The cap closes the front of an oil-filled underwater thruster and carries the shaft's front bearing. Inside and outside pressure differ by only 0.3 bar. Fresh water.

Datum is the housing's end face, with z into the housing. The housing is 56 mm outside and 48 mm in the bore, widened to 48.8 mm as far as z 7. Three radial M4 screws come through its wall at z 4.5, at 0, 120 and 240°.

The bearing, 10×22×6, lies at z 10 to 16 and must be free to slide, since the rear one locates the shaft. Windings begin at z 18.

These enter from outside: a gland M12×1.5 for the motor lead, a pressure compensator M10×1, 20 mm across, and a fill valve M8×1 with a 12 mm hexagon. The lead's plug, 16×5×7.5 mm, needs a place inside. The cap itself may stand out by up to 20 mm. We make 40 a year.

Three fittings, a bearing and a plug have to share a 56 mm disc. I turn it from 6061, hard-anodised, as a 12 mm flange with a 16 mm spigot.

The spigot carries a 2 mm O-ring at z 11, in a groove that squeezes it by a fifth. Ahead of that the spigot is wider and fills the housing's relief, and the three M4 threads are there. The bearing's 22 mm seat begins at z 9.5, which leaves the bearing 0.5 mm to slide.

Round the seat I cut a trough from radius 13.5 to 21 mm, down to z 8. It stores the plug and its slack wire clear of the rotor. Below it 20 mm of metal remain, enough for blind threads from outside.

The gland sits at 180°, the compensator at 60° and the valve at 310°, so each keeps clear of the screws. Drilled passages, 7.5 mm for the wires and 4 mm for oil, open into the trough.

The part in CadQuery (millimetres):

```python
"""Thruster cap."""

import math
import cadquery as cq

UP = (0, 0, 1)
PITCH = {2: 0.4, 2.5: 0.45, 3: 0.5, 4: 0.7, 5: 0.8, 6: 1, 8: 1.25}
GLAND_THREAD = (12, 1.5)  # M12 x 1.5 cable gland
SLIP = 0.05
TIGHT = 0.01
RELIEF = 0.4  # a bore is this much wider, a side, where an O-ring passes screw holes
POD_D = 56
STATOR_D = 48
POD_BEARING, POD_BEARING_ZS = (10, 22, 6), (10, 70)  # 6900
POD_CAP_T = 12
POD_SPIGOT_L = 16
POD_RING_Z = 11
POD_GLAND_X = -16.5
POD_WELL_Z = 8
POD_TROUGH = (13.5, 21)
COMPENSATOR_AT = (16, 60)
COMPENSATOR_THREAD = (10, 1)
FILL_VALVE_AT = (16, 310)
FILL_THREAD = (8, 1)


class Bore:
    """A hole from "at" along "along". A tapped one has the size d over its thread and the tap drill's size below."""

    def __init__(self, at, along, d, depth, thread=0, pitch=0):
        self.at, self.along = at, along
        self.d, self.depth = d, depth
        self.thread, self.pitch = thread, pitch

    @property
    def core(self):
        return round(self.d - self.pitch + 0.001, 2 if self.d < 3 else 1) if self.thread else self.d


def tapped(at, along, size, length):
    """A tapped hole: blind and drilled three pitches deeper."""
    d, pitch = size if isinstance(size, tuple) else (size, PITCH[size])
    return Bore(at, along, d, round(length + 3 * pitch, 1), length, pitch)


def polar(r, angle, z=0):
    return r * math.cos(math.radians(angle)), r * math.sin(math.radians(angle)), z


def turned(corners):
    """A round piece from its half section (radius, z)."""
    return cq.Workplane("XZ").polyline(corners).close().revolve(360, (0, 0, 0), (0, 1, 0))


def drill(body, bores):
    """Cuts the holes out of the piece."""
    for b in bores:
        if b.thread:
            wall = [(b.d / 2, b.thread), (b.core / 2, b.thread), (b.core / 2, b.depth), (0, b.depth + 0.3 * b.core)]
        else:
            wall = [(b.d / 2, b.depth), (0, b.depth)]
        tool = turned([(0, 0), (b.d / 2, 0), *wall]).val()
        body = body.cut(cq.Workplane(obj=tool.moved(cq.Plane(origin=b.at, normal=b.along).location)))
    return body


def gland_floor(bore, cord):
    """The floor diameter of an O-ring's groove in a spigot: a fifth of squeeze."""
    return round(bore - 1.6 * cord, 1)


def groove(bore, z, cord):
    """The corners of that groove, in the order in which the section runs (toward +z)."""
    r, floor, half = (bore - SLIP) / 2, gland_floor(bore, cord) / 2, round(0.67 * cord, 2)
    return [(r, z - half), (floor, z - half), (floor, z + half), (r, z + half)]


def step(r, flange, end):
    """The corners of a spigot's wider part, which lies in the bore's relief."""
    return [(r + RELIEF, flange), (r + RELIEF, end), (r, end)]


POD_R = POD_D / 2
POD_SEAT_R = (POD_BEARING[1] + TIGHT) / 2
POD_RELIEF_L = 7
POD_SPIGOT_R, POD_FLOAT_Z = (STATOR_D - SLIP) / 2, POD_BEARING_ZS[0] - 0.5
POD_CAP_SECTION = [
    (0, -POD_CAP_T),
    (POD_R, -POD_CAP_T),
    (POD_R, 0),
    *step(POD_SPIGOT_R, 0, POD_RELIEF_L - 0.1),
    *groove(STATOR_D, POD_RING_Z, 2),
    (POD_SPIGOT_R, POD_SPIGOT_L - 1),
    (POD_SPIGOT_R - 0.5, POD_SPIGOT_L),
    (POD_SEAT_R + 0.4, POD_SPIGOT_L),
    (POD_SEAT_R, POD_SPIGOT_L - 0.4),
    (POD_SEAT_R, POD_FLOAT_Z),
    (9, POD_FLOAT_Z),
    (9, POD_WELL_Z),
    (0, POD_WELL_Z),
]
POD_OIL_PORT = tapped(polar(*COMPENSATOR_AT, -POD_CAP_T), UP, COMPENSATOR_THREAD, 10)
POD_FILL_PORT = tapped(polar(*FILL_VALVE_AT, -POD_CAP_T), UP, FILL_THREAD, 10)
POD_CAP_HOLES = [
    *[tapped(polar(POD_SPIGOT_R + RELIEF, a, 4.5), polar(-1, a), 4, 7.9) for a in (0, 120, 240)],
    tapped((POD_GLAND_X, 0, -POD_CAP_T), UP, GLAND_THREAD, 10.5),
    Bore((POD_GLAND_X, 0, -POD_CAP_T), UP, 7.5, POD_CAP_T + POD_SPIGOT_L),
    POD_OIL_PORT,
    POD_FILL_PORT,
    *[Bore(port.at, UP, 4, POD_CAP_T + POD_WELL_Z) for port in (POD_OIL_PORT, POD_FILL_PORT)],
]

part = turned(POD_CAP_SECTION).faces("<Z").edges().fillet(2.5)
trough = (
    cq.Workplane("XY")
    .workplane(offset=POD_WELL_Z)
    .circle(POD_TROUGH[1])
    .circle(POD_TROUGH[0])
    .extrude(POD_SPIGOT_L - POD_WELL_Z)
)

result = drill(part.cut(trough), POD_CAP_HOLES)
```
